- Push-down catch that keeps a robot's dirt bin in its bay; the finger comes from behind.
- Datum: spring axis at the floor of the bin's well; y rearward, z up.
- Well: sides x ±18.7, front wall y −11.7. Rails 2.8 wide stand in from both sides to x ±16, at y −7.7.
- Spring seat z 9, with a 5.7 mm hole through to z 6.5. Spring 7.6 inside, 9 outside, 8 long at rest, about 4 N.
- Rear lip of the well: top z 7.8, 2.5 thick.
- Robot shell: lower edge z 40.9, inner face y 8.4. The bin leaves rearward, and latches by itself when pushed in. A foam gasket at the bin's front pushes it rearward with about 5 N.
- Stroke 3.5 mm, with stops at both ends.
- Holds a 40 N tug. No gap into the well may show.
- 100,000 yearly.

A slide that is wider than it is guided tends to jam, so this one is guided at three places: grooves on both rails, with 0.2 mm of play a side, two ribs on the well's front wall, and a 5.4 mm stem through the spring.

The catch is 16 mm wide and rises to z 43.5, which puts 2.6 mm behind the shell's edge. A 40 N tug averages about 1 MPa there. The 3.5 mm stroke clears it by 0.9 mm, and an 18° ramp presses it down as the bin goes in.

ABS is moulded with a rear recess whose floor is dished for a fingertip. Below it, an apron continues the outer skin, and its tongue reaches 4.3 mm behind the lip, so the gap above the lip stays covered. The tongue lands on the well's floor as the lower stop. A screw and washer in the stem's end form the upper one.

The sides are covered too: apron and tongue end at about x ±18, which leaves 0.7 mm a side to run in. At ±16.9 a slot into the well 1.8 mm wide and 9.2 mm high would stay open beside each end. The tongue's lower corners are bevelled by 1 mm to clear the 0.8 mm rounding along the sides of the well's floor.

CAD program (build123d, mm):

```python
"""Release, in the robot's frame: y forward, z up from the ground. The brief's datum lies at y -146, z 21.5, and its y points the other way."""

import math
from build123d import *

DRAFT = 1.0
TALL_DRAFT = 0.6  # deep walls and ribs
SHUT_DRAFT = 3.5  # where the halves of a mould shut on each other
LEAD_IN = 0.3
THIN_CORNER_R = 1
PILOT = 2.1
SIDES = (1, -1)  # right, left
BODY_R = 160
LEAN = 3  # the side leans in toward the top
SIDE_LOW = 20
SKIRT = 3
BIN_LOW = 19
BIN_TOP = 62
WELL_X, WELL_Y, WELL_LIP = 19, -134, 29.3
RELEASE_X, RELEASE_LOW, APRON_Z, RELEASE_TRAVEL = 18.2, 38.5, 33, 3.5
DISH_Y, DISH_D, DISH_DEPTH, RECESS_RISE = -147, 14, 0.25, 4.5
RAIL_X, RAIL_Y, RAIL_W = 16, -138.3, 2.8  # the release slides on two rails of its well
STEM_Y = -146
SEAT_Z = 30.5
RELEASE_RIBS = (-12, 12)
BIN_WALL = 2.5


def tan(degrees):
    return math.tan(math.radians(degrees))


def both(spots):
    return [(s * x, y) for s in SIDES for x, y in spots]


def side(z):
    """Radius of the body's side at a height."""
    return BODY_R - (z - SIDE_LOW) * tan(LEAN)


def rect(x0, x1, y0, y1, r=0):
    with BuildSketch() as s:
        with Locations(((x0 + x1) / 2, (y0 + y1) / 2)):
            Rectangle(abs(x1 - x0), abs(y1 - y0))
        if r:
            fillet(s.vertices(), r)
    return s.sketch


def rects(w, h, spots, r=0):
    with BuildSketch() as s:
        with Locations(*spots):
            add(rect(-w / 2, w / 2, -h / 2, h / 2, r))
    return s.sketch


def discs(d, spots=((0, 0),), bore=0):
    with BuildSketch() as s:
        with Locations(*spots):
            Circle(d / 2)
            if bore:
                Circle(bore / 2, mode=Mode.SUBTRACT)
    return s.sketch


def outline(*points):
    """A closed outline: (x, y) is reached by a line, (via x, via y, x, y) by an arc."""
    here, edges = points[0], []
    for point in (*points[1:], points[0]):
        if len(point) == 4:
            edges.append(Edge.make_three_point_arc(here, point[:2], point[2:]))
        elif math.dist(here, point) > 1e-6:
            edges.append(Edge.make_line(here, point))
        here = point[-2:]
    with BuildSketch() as s:
        add(Face(Wire(edges)))
    return s.sketch


def prism(sketch, z0, z1, draft=DRAFT, on=Plane.XY):
    """A sketch extruded from z0 to z1 of a plane; it narrows by the draft on its way."""
    solids = []
    for face in sketch.faces():
        solid = Solid.extrude(Pos(0, 0, z0) * face, (0, 0, z1 - z0))
        if draft:
            flanks = [f for f in solid.faces() if abs(f.normal_at().Z) < 1e-6]
            solid = solid.draft(flanks, Plane((0, 0, z0), z_dir=(0, 0, z1 - z0)), draft)
        solids.append(on * solid)
    return Compound(solids)


def pad(sketch, z0, z1, draft=DRAFT, on=Plane.XY):
    add(prism(sketch, z0, z1, draft, on))


def trim(sketch, z0, z1, draft=DRAFT, on=Plane.XY):
    add(prism(sketch, z0, z1, draft, on), mode=Mode.INTERSECT)


def revolved(*profile):
    """An outline of (radius, z), turned about z."""
    return Solid.revolve(Plane.XZ * outline(*profile).face(), 360, Axis.Z)


def copies(solid, spots, on=Plane.XY):
    return Compound([on * (Pos(*spot) * solid) for spot in spots])


def peg(d, z0, z1, spots=((0, 0),), draft=0, on=Plane.XY):
    """Round pegs or bosses with a chamfered tip at z1."""
    tip, edge = d / 2 - abs(z1 - z0) * tan(draft), math.copysign(LEAD_IN, z1 - z0)
    add(copies(revolved((0, z0), (d / 2, z0), (tip, z1 - edge), (tip - LEAD_IN, z1), (0, z1)), spots, on))


def hole(d, z0, z1, draft=0, lead=LEAD_IN):
    """A hole with a lead-in at its mouth, z0."""
    end, edge = d / 2 - abs(z1 - z0) * tan(draft), math.copysign(lead, z1 - z0)
    return revolved((0, z0), (d / 2 + LEAD_IN, z0), (d / 2, z0 + edge), (end, z1), (0, z1))


def bore(d, z0, z1, spots=((0, 0),), draft=0, on=Plane.XY):
    add(copies(hole(d, z0, z1, draft), spots, on), mode=Mode.SUBTRACT)


def pilots(d, z0, z1, spots=((0, 0),)):
    """Cored holes for tapping screws."""
    bore(d + 0.04, z0, z1, spots, TALL_DRAFT)


def inside_corners(part, z=None):
    """The sharp edges along which two faces meet in a hollow; with z, those that lie level at that height."""
    normals, corners = {}, ShapeList()
    for face in part.faces():
        for edge in face.edges():
            normal = face.normal_at(edge @ 0.5)
            if edge in normals and normal.cross(edge % 0.5).dot(normals[edge]) > 0.6:
                corners.append(edge)
            normals[edge] = normal
    return corners if z is None else corners.filter_by(lambda edge: all(abs((edge @ t).Z - z) < 0.01 for t in (0, 0.5, 1)))


ACROSS = Plane.YZ  # sketches of (y, z), extruded along x
ALONG = Plane((0, 0, 0), x_dir=(1, 0, 0), z_dir=(0, -1, 0))  # sketches of (x, z), extruded along -y


def rear_arc(half, front, r):
    """From a straight front back to an arc about the body's axis."""
    back = -math.sqrt(r * r - half * half)
    return outline((-half, front), (-half, back), (0, -r, half, back), (half, front))


def release_rails(more=0):
    reach = WELL_X + 1 - RAIL_X
    return prism(rects(reach + 2 * more, RAIL_W + 2 * more, both([(RAIL_X + reach / 2, RAIL_Y)])), BIN_LOW + BIN_WALL, BIN_TOP, TALL_DRAFT)


def release_recess():
    """It narrows toward its end, and its rising floor is dished for the fingertip."""
    half, end = RELEASE_X - 2, WELL_Y - 3.2
    floor = lambda y: (y, RELEASE_LOW + 1.8 + (BODY_R + y) * tan(RECESS_RISE))
    with BuildPart() as recess:
        pad(rect(-half, half, RELEASE_LOW, BIN_TOP - 2), BODY_R, -end, DRAFT, ALONG)
        trim(outline((half + 0.2, -BODY_R), (half - 2.1, end), (2.1 - half, end), (-half - 0.2, -BODY_R)), RELEASE_LOW, BIN_TOP, 0)
        trim(outline(floor(-BODY_R), floor(end), (end, BIN_TOP), (-BODY_R, BIN_TOP)), -RELEASE_X, RELEASE_X, 0, ACROSS)
        fillet(recess.edges() - recess.faces().sort_by(Axis.Y)[0].edges(), THIN_CORNER_R)
        add(Pos(0, *floor(DISH_Y)) * Rot(RECESS_RISE, 0, 0) * revolved((0, -DISH_DEPTH), (DISH_D / 4, -0.75 * DISH_DEPTH, DISH_D / 2, 0), (DISH_D / 2, 1), (0, 1)))
    return recess.part


def groove_mouths():
    """The mouths of the release's grooves widen downward."""
    mouths = prism(rects(14, RAIL_W + 2.6, both([(RELEASE_X, RAIL_Y)])), RELEASE_LOW, BIN_TOP, SHUT_DRAFT)
    return mouths - prism(rect(0.6 - RELEASE_X, RELEASE_X - 0.6, -BODY_R, 0), RELEASE_LOW, BIN_TOP, -TALL_DRAFT)


def rib_rooms():
    """The release's guide ribs widen downward too."""
    return prism(rects(5.2, 12, [(x, WELL_Y + 2) for x in RELEASE_RIBS]), RELEASE_LOW, BIN_TOP, SHUT_DRAFT)


top, catch = BIN_TOP - 0.2, -math.sqrt((side(BIN_TOP + 3) - SKIRT) ** 2 - 8 ** 2) + 0.02
apron = side(WELL_LIP) - BIN_WALL - 0.4
guide = lambda z: (WELL_Y - 0.5 + (z - WELL_LIP) * tan(TALL_DRAFT), z)
with BuildPart() as release:
    add(revolved((0, RELEASE_LOW), (side(RELEASE_LOW), RELEASE_LOW), (side(top), top), (0, top)))
    trim(rect(-RELEASE_X, RELEASE_X, -170, WELL_Y - 0.7), RELEASE_LOW, top, TALL_DRAFT)
    trim(rect(-RELEASE_X - 0.1, RELEASE_X + 0.1, BIN_LOW, top, 2.4), -WELL_Y - 1, BODY_R + 1, 0, ALONG)  # rounded top corners
    add([release_recess(), release_rails(0.2), groove_mouths()], mode=Mode.SUBTRACT)
    ribs = prism(outline((WELL_Y - 1.2, RELEASE_LOW), guide(RELEASE_LOW), guide(top), (WELL_Y - 1.2, top)), -RELEASE_X, RELEASE_X, 0, ACROSS)
    add(ribs & rib_rooms())  # they run on the well's wall and take the gasket's push
    pad(rear_arc(RELEASE_X - 0.1, -150, side(RELEASE_LOW)) - discs(2 * (apron - 1.6)), RELEASE_LOW, APRON_Z, TALL_DRAFT)  # apron, as wide as the well lets it run
    foot = BIN_LOW + BIN_WALL + RELEASE_TRAVEL
    tongue = prism(rear_arc(RELEASE_X - 0.2, -150, apron) - discs(2 * (apron - 1.5)), APRON_Z, foot, TALL_DRAFT)  # tongue behind the bin's lip
    bevels = outline((1.3 - RELEASE_X, foot), (RELEASE_X - 1.3, foot), (RELEASE_X + 7.7, foot + 9), (-RELEASE_X - 7.7, foot + 9))
    add(tongue & prism(bevels, 150, BODY_R, 0, ALONG))  # its lower corners clear the rounding of the well's floor
    pad(outline((catch, top), (catch + 0.05, top + 3.2), (catch + 1, top + 3.2), (catch + 11, top)), -8, 8, 0, ACROSS)  # catch with a lead-in of 18 degrees
    peg(5.4, RELEASE_LOW, SEAT_Z - BIN_WALL, [(0, STEM_Y)], TALL_DRAFT)
    fillet(inside_corners(release.part, RELEASE_LOW).sort_by(SortBy.LENGTH)[-2:], THIN_CORNER_R)  # roots of stem and apron
    pilots(PILOT, SEAT_Z - BIN_WALL, RELEASE_LOW, [(0, STEM_Y)])

result = release.part
```
